At the end of a swinging arm, a dummy endoscope should stand upright, nose down, with its 6 mm tube attached and free to hang; 100 of these rests are needed a year, for a load of 1 kg. The scope's handle is 34 mm thick and widens from 26 mm at the nose to 34 mm at 50 mm above it, with edges rounded at 3.5 mm. From 36 mm above the nose a 10 mm tool port leans out of one side; at 42 mm it reaches 20.4 mm from the handle's axis. The rest hangs 1 mm under the arm's end, which has a radius of 16 mm, on a 10 mm spigot pressed into it, whose 14 mm head must bear 18.8 mm below the rest's face under the arm; a 5 mm stop pin, 12.3 mm from the spigot on the side of the scope, stands up into the arm and limits the swing to 90 degrees each way.

I make a cup on a lug. Over its rounded edges the handle's diagonal is about 40 mm at the nose and just over 44 mm at 42 mm up, so a 45 mm bore, 42 mm deep, steadies it without wedging and clears the tool port by 2 mm. A 5 mm floor carries the nose.

The tube is fixed to the scope, so it can't be threaded through a hole. A 14 mm slit runs down the cup's outer side and into a 20 mm opening in the floor. The tube slips in sideways, and the 26 mm nose can't follow it.

The cup is 68 mm across and its axis lies 53 mm from the spigot. Its wall rises 22 mm above the lug, beside the arm's end, and this distance leaves 3 mm between them at every angle.

The lug is 25 mm high, which gives the spigot a bore 18.8 mm long and hides its head in a recess below. Everything is reached from above or below, so two milling set-ups do it, and 6061 is strong enough many times over for 0.5 N m.

The model, in FreeCAD:

```python
"""Scope fork."""

import math

import FreeCAD as App
import Part
from FreeCAD import Vector

UP = Vector(0, 0, 1)
DOWN = Vector(0, 0, -1)
STOP_PIN_HOLE = 4.98
STOP_PIN_IN = 8
HOLDER_W = 32
HOLDER_T = 19
ROOT_BASE_H = 8
ROOT_H = 31
SMALL_SPIGOT_D = 10
SMALL_WELL = (19, 6)
SMALL_GROOVE_R = 12.3
LUG_H, SPIGOT_RECESS = 25, (15, 1.2)
FORK = (68, (-25, 22), 45, 14, -90)  # diameter, from and to in z, bore, width of the slit, its angle from +y
CUP_FLOOR, CUP_CHAMFER, CUP_OUTLET = 5, 2, 6  # the hole in the floor is this much wider than the slit

SPIGOT_REACH = ROOT_BASE_H - SPIGOT_RECESS[1] + 1 + ROOT_H - SMALL_WELL[1] - 0.5  # under its head
TIP_SEAT = SPIGOT_REACH - (1 + HOLDER_T - SMALL_WELL[1] - 0.5)  # from the lug's top down to the spigot's head


def tip_reach(d):
    return HOLDER_W / 2 + 3 + d / 2


def tip_lug(d):
    """The lug with its boss, the inside corners between them rounded."""
    reach, half = tip_reach(d), HOLDER_W / 2
    end = Part.Arc(Vector(0, half, 0), Vector(-half, 0, 0), Vector(0, -half, 0)).toShape()
    sides = Part.makePolygon([
        Vector(0, -half, 0),
        Vector(reach, -half, 0),
        Vector(reach, half, 0),
        Vector(0, half, 0),
    ])
    bar = Part.Face(Part.Wire([end] + sides.Edges)).extrude(DOWN * LUG_H)
    boss = Part.makeCylinder(d / 2, LUG_H, Vector(reach, 0, -LUG_H))
    lug = bar.fuse(boss).removeSplitter()

    corner_x = reach - math.sqrt((d / 2) ** 2 - half ** 2)
    corners = [
        e for e in lug.Edges
        if abs(e.CenterOfMass.x - corner_x) < 0.1 and abs(abs(e.CenterOfMass.y) - half) < 0.1
    ]
    return lug.makeFillet(6.5, corners)


def holder_tip(d, span, bore, mouth, facing):
    """A cup on a lug under the link's end; its slit lets the tube in."""
    reach, height = tip_reach(d), span[1] - span[0]

    cup = Part.makeCylinder(d / 2, height, Vector(reach, 0, span[0]))
    rim = [e for e in cup.Edges if e.BoundBox.ZMin > span[1] - 0.1]
    cup = cup.makeChamfer(CUP_CHAMFER, rim)

    slit = Part.makeBox(mouth, d, height, Vector(reach - mouth / 2, 0, span[0]))
    slit = slit.rotated(Vector(reach, 0, 0), UP, facing)

    top = Vector(reach, 0, span[1])
    cuts = [
        slit,
        Part.makeCylinder(bore / 2, height - CUP_FLOOR, top, DOWN),
        Part.makeCone(bore / 2 + CUP_CHAMFER, bore / 2, CUP_CHAMFER, top, DOWN),
        Part.makeCylinder((mouth + CUP_OUTLET) / 2, CUP_FLOOR, Vector(reach, 0, span[0]), UP),
        Part.makeCylinder(SMALL_SPIGOT_D / 2, LUG_H, Vector(0, 0, 0), DOWN),
        Part.makeCylinder(SPIGOT_RECESS[0] / 2, LUG_H - TIP_SEAT, Vector(0, 0, -LUG_H), UP),
        Part.makeCylinder(STOP_PIN_HOLE / 2, STOP_PIN_IN + 1, Vector(SMALL_GROOVE_R, 0, 0), DOWN),
    ]

    tip = tip_lug(d).fuse(cup)
    for tool in cuts:
        tip = tip.cut(tool)
    return tip.removeSplitter()


result = holder_tip(*FORK)
Part.show(result)
```
